A finger works a small tactile switch through the wall of a plastic housing by way of this part, which must stay captive and must not hold the switch down at rest. Taking the switch's resting face as zero and outward as positive, the 3.5 mm key needs 1.6 N and moves 0.25 mm, and the wall lies from 1.5 to 2.8 mm with a slot 3.7 mm wide that is open at the top until a cover closes it 4.15 mm above the button's axis; the housing's floor is 4.15 mm below the axis. Use is dry, and the yearly need is 100,000.

An open slot allows a one-piece button with a groove: it drops in sideways, and the cover traps it. I mould it in ABS, parted through its axis, so the groove needs no slide.

The stem is 3.4 mm, with 0.15 mm a side in the slot. The inner flange is 7.6 mm across, too wide to pull through the slot and small enough for the 8.3 mm between floor and cover. The head is 10.5 mm across, slightly domed for a fingertip.

Lengths follow the stroke. The button has 0.25 mm of free play before it meets the key, then 0.25 mm to work it. Another 0.25 mm is left between head and wall, so the switch bottoms before the head does and every press registers.

The part in CadQuery (millimetres):

```python
"""Power button. Along z from the face that presses the switch."""

import cadquery as cq

WALL = 1.2
BUTTON_D, BUTTON_T = 10.5, 1.6
BUTTON_STEM, BUTTON_FLANGE = 3.4, 7.6
BUTTON_PLAY, SWITCH_TRAVEL, BUTTON_SPARE = 0.25, 0.25, 0.25  # before it meets the switch, to work it, and left under its head
BUTTON_TRAVEL = BUTTON_PLAY + SWITCH_TRAVEL
BUTTON_NECK = 2 * WALL + 0.15  # flange, wall and the wall's draft

neck, r = BUTTON_NECK + BUTTON_TRAVEL + BUTTON_SPARE, BUTTON_D / 2
button = (
    cq.Workplane("XZ")
    .moveTo(0, 0)
    .lineTo(1, 0)
    .lineTo(BUTTON_FLANGE / 2, 0.05)
    .lineTo(BUTTON_FLANGE / 2, WALL)
    .lineTo(BUTTON_STEM / 2, WALL + 0.04)
    .lineTo(BUTTON_STEM / 2, neck - 0.06)
    .lineTo(r, neck)
    .lineTo(r, neck + BUTTON_T - 0.7)
    .radiusArc((r - 0.4, neck + BUTTON_T - 0.3), -0.45)
    .radiusArc((0, neck + BUTTON_T), -50)
    .close()
    .revolve(360, (0, 0, 0), (0, 1, 0))
)

result = button
```
